At a crane's boom tip, a jib hangs on a pin between two plates. The plates alone are thin for the pin, so each gets a reinforcement on its outer face.

- Plate: 12 mm thick, with a 40 mm hole. Its nearest edge is 65 mm from the hole's centre.
- Pin: 40 mm; the jib turns on it. It needs support out to 24 mm from the plate's outer face.
- The pin's head and end washer, 52 mm across, bear on the outer end.
- Load: about 42 kN on each plate, in changing directions as the jib moves.
- Both plates must end up with one straight bore.

Production is 50 pieces a year.

On the plate alone the pin would bear with 42,000 / (40 x 12) = 88 MPa, and any lean of the pin would load one edge. With 24 mm more bore it has 36 mm, and the pressure falls to 29 MPa.

The ring has two steps. A flange 108 mm across and 11 mm thick spreads the force over the plate. Its edge stays 11 mm inside the plate's nearest edge, which leaves room for a weld all round. The hub is 68 mm across, a 14 mm wall around the pin, and its end face is wide enough for the pin's head and washer. A full-width ring 24 mm thick would only add weight at the boom's tip.

It is a round part, so I turn it from S355, which welds well to the plate. The 40 mm bore is finished after welding, through both plates in one line, because the seam shrinks it and shifts its centre. A ring turned to 40 mm at once would leave no metal for that cut, so I turn its bore to 37 mm. That leaves 1.5 mm a side to bore away. The plates need the same, so I ask their designer to cut the holes to 37 mm too. The chamfer at the bore's outer end is turned deeper, so that 1 mm of it is left after boring.

CAD program (FreeCAD, mm):

```python
"""Pivot ring."""

import FreeCAD as App
import Part
from FreeCAD import Vector

BIG_PIN = 40
RING_H = 24
ROUGH_BORE = 37  # bored out to BIG_PIN after welding, in one line with the plates


def half_section(*corners):
    """The half section (diameter, z) of a turned piece."""
    points = [Vector(d / 2, 0, z) for d, z in corners]
    return Part.Face(Part.makePolygon(points + points[:1]))


def make_pivot_ring():
    # the bore's chamfer is deep enough to leave 1 mm after boring
    section = half_section((ROUGH_BORE, 0), (108, 0), (108, 9), (104, 11), (68, 11), (68, RING_H - 1), (66, RING_H), (BIG_PIN + 2, RING_H),
                           (ROUGH_BORE, RING_H - 1 - (BIG_PIN - ROUGH_BORE) / 2))
    return section.revolve(Vector(0, 0, 0), Vector(0, 0, 1), 360)


result = make_pivot_ring()
Part.show(result)
```
